- Closes the outer end of a hollow wing on a towed vehicle, and hinders the flow from slipping round the tip, which costs the wing force.
- Datum: the wing's turning axis. The wing section reaches 147 mm ahead of it and 400 mm behind. Its nose has a 50 mm radius; it is thickest, 132 mm, some 30 mm ahead of the axis, and tapers to 6 mm at the rear.
- End rib, aluminium, 15.9 mm thick: M6 threads 45 mm behind the axis, 28 mm above and below it, and 250 mm behind, 12 mm above and below.
- 12 knots in sea water. The tip is the widest point of the vehicle and gets knocked on deck.
- Six a year.

The widest point of the vehicle will hit things, so the plate should give and not dent. Acetal does that, needs no coat, and sets up no corrosion against the aluminium rib. I cut it from 10 mm sheet by laser.

In front the outline follows the wing's nose with a 53 mm radius, 3 mm proud of the section, so that the plate and not the skin's edge takes a knock. Behind the thickest point the wing tapers, but the plate goes on widening, to 206 mm at the rear. There it stands about 100 mm above and below the thin trailing edge and keeps the two flows apart. It ends 2 mm behind the wing, with 5 mm radii at the corners.

Four countersunk M6 holes match the rib's threads. The 10 mm thickness sinks the heads fully, so the outer face stays smooth and no head adds to the span.

CAD program (build123d, mm):

```python
"""Tip plate."""

import cmath
import math
from build123d import *

def sin(degrees):
    return math.sin(math.radians(degrees))


def tan(degrees):
    return math.tan(math.radians(degrees))


X = Vector(1, 0, 0)
FROM_BELOW = (Align.CENTER, Align.CENTER, Align.MIN)
CLEAR = {3: 3.4, 4: 4.5, 5: 5.5, 6: 6.6, 8: 9.0, 10: 11.0, 12: 13.5}
SINK = 2.24  # a countersunk head, in thread diameters
NOSE_CENTRE = -97
NOSE_SLOPE = 20
SHOULDER = -45
SHOULDER_R = 150
TRAILING = 400
TIP_T, TIP_NOSE_R, TIP_H, TIP_SCREWS = 10, 53, 206, ((45, 28), (45, -28), (250, 12), (250, -12))


def stations(path, closed=False):
    """For each corner (u, v, radius) of a path: the points where its arc starts, is half done and ends, each with the normal to the left."""
    points, found = [complex(*p[:2]) for p in path], []
    for k, point in enumerate(points):
        before, after = point - points[k - 1], points[(k + 1) % len(points)] - point
        before = after if k == 0 and not closed else before
        before /= abs(before)
        radius = path[k][2] if len(path[k]) > 2 else 0
        if not radius:
            found.append([(point, before * 1j)])
            continue
        turn = cmath.phase(after / before)
        inward = math.copysign(radius, turn)
        centre = point - before * radius * math.tan(abs(turn) / 2) + inward * before * 1j
        normals = [before * 1j * cmath.rect(1, turn * share) for share in (0, 0.5, 1)]
        found.append([(centre - inward * normal, normal) for normal in normals])
    return found


def trace(path, offset=0.0, closed=False):
    """The lines and arcs of a path, shifted to its left by offset."""
    corners = [[Vector((p + offset * n).real, (p + offset * n).imag) for p, n in corner] for corner in stations(path, closed)]
    edges = []
    for k, corner in enumerate(corners):
        if (k or closed) and (corner[0] - corners[k - 1][-1]).length > 1e-6:
            edges.append(Edge.make_line(corners[k - 1][-1], corner[0]))
        if len(corner) == 3:
            edges.append(Edge.make_three_point_arc(*corner))
    return edges


def upward(edges):
    face = Face(Wire(edges))
    return face if face.normal_at().Z > 0 else -face


def outline(corners):
    """A polygon whose corners (u, v, radius) are rounded."""
    return upward(trace(corners, closed=True))


def facing(at, way):
    return Plane(Vector(at), z_dir=Vector(way)).location


def drill(at, along, diameter, depth):
    with Locations(facing(at, along)):
        Cylinder(diameter / 2, depth, align=FROM_BELOW, mode=Mode.SUBTRACT)


def countersink(at, along, size, depth, recess=0.0):
    drill(at, along, CLEAR[size], depth)
    rim = SINK * size / 2 + recess
    with Locations(facing(at, along)):
        Cone(rim, size / 2, rim - size / 2, align=FROM_BELOW, mode=Mode.SUBTRACT)


with BuildPart() as plate:
    with BuildSketch(Plane.YZ):
        apex = NOSE_CENTRE - TIP_NOSE_R / sin(NOSE_SLOPE)
        shoulder = (SHOULDER - 20, (SHOULDER - 20 - apex) * tan(NOSE_SLOPE))
        add(outline([(apex, 0, TIP_NOSE_R), (shoulder[0], -shoulder[1], SHOULDER_R), (TRAILING + 2, -TIP_H / 2, 5), (TRAILING + 2, TIP_H / 2, 5), (*shoulder, SHOULDER_R)]))
    extrude(amount=TIP_T)
    for y, z in TIP_SCREWS:
        countersink((TIP_T, y, z), -X, 6, TIP_T)

result = plate.part
```
